A small lid closes the gear pocket in a gripper's mounting face, keeps dust out and holds the spring that steadies the pinion. Going down from the underside of the 27 mm circlip that retains it, the recess is 27 mm wide to 1.7 mm and 23 mm below that, the fixed 7.97 mm axle ends at 1.3 mm, and the turning pinion's top face is at 3.8 mm. A wave washer, 12.2 mm inside and 15.8 mm outside, sits on the pinion and must work at 1.0 mm height, where it gives 8 N. Nothing may rise above the circlip, because a locating spigot enters there; the lid must go down 0.2 mm while the circlip is fitted, and 2,000 are made a year.

Everything has to fit into 3.8 mm, so the lid is a stepped disc turned from C45 and nickel plated against rust. Rim, hub, pilot and socket are cut in one clamping, to be concentric.

The rim is 26.9 mm and 1.5 mm thick. Over the 1.7 mm ledge that leaves the 0.2 mm of travel the circlip needs; the spring then lifts the lid against it.

The 16.5 mm hub ends 2.8 mm down, which sets the wave washer to 1.0 mm. A 12 mm pilot, 0.7 mm long, keeps the washer central and stops 0.3 mm above the pinion.

An 8 mm socket, 2.5 mm deep, drops over the axle's end and centres the lid. It leaves 1 mm of metal above and 0.3 mm over the axle, enough for the 0.2 mm push during fitting.

The model, in CadQuery:

```python
"""Pinion cover. Its pilot ends at z = 0; the hub above it bears on the wave washer."""

import cadquery as cq

HEIGHT = 70                     # fingertips to mounting face
RACK_Z = HEIGHT - 10.5
EDGE = 0.3                      # broken edges and small lead-ins
PINION_W = 8
AXLE = 8
WAVE_GAP = 1
PINION_Z = RACK_Z - PINION_W / 2
RECESS_D, RECESS_DEPTH = 27, 1.5                            # 27 H9 locating recess
CIRCLIP_T = 1.2
LID_D, LID_T = RECESS_D - 0.1, 1.5
LID_SOCKET = 2.5                                            # holds the axle's top
HUB_D, PILOT_D, PILOT_L = 16.5, 12, 0.7                     # the wave washer's seat, and the pilot that centres it
LID_TOP = HEIGHT - RECESS_DEPTH - CIRCLIP_T
LID_H = LID_TOP - (PINION_Z + PINION_W + WAVE_GAP - PILOT_L)

pilot = cq.Workplane("XY").circle(PILOT_D / 2).extrude(PILOT_L)
hub = cq.Workplane("XY").workplane(offset=PILOT_L).circle(HUB_D / 2).extrude(LID_H - PILOT_L)
lid = (
    cq.Workplane("XY")
    .workplane(offset=LID_H - LID_T)
    .circle(LID_D / 2)
    .extrude(LID_T)
    .faces("<Z")
    .edges()
    .chamfer(EDGE)
)
socket = cq.Workplane("XY").circle(AXLE / 2).extrude(LID_SOCKET)

cover = (
    pilot.union(hub)
    .union(lid)
    .cut(socket)
    .faces("<Z")
    .edges()
    .chamfer(EDGE)
)

result = cover
```
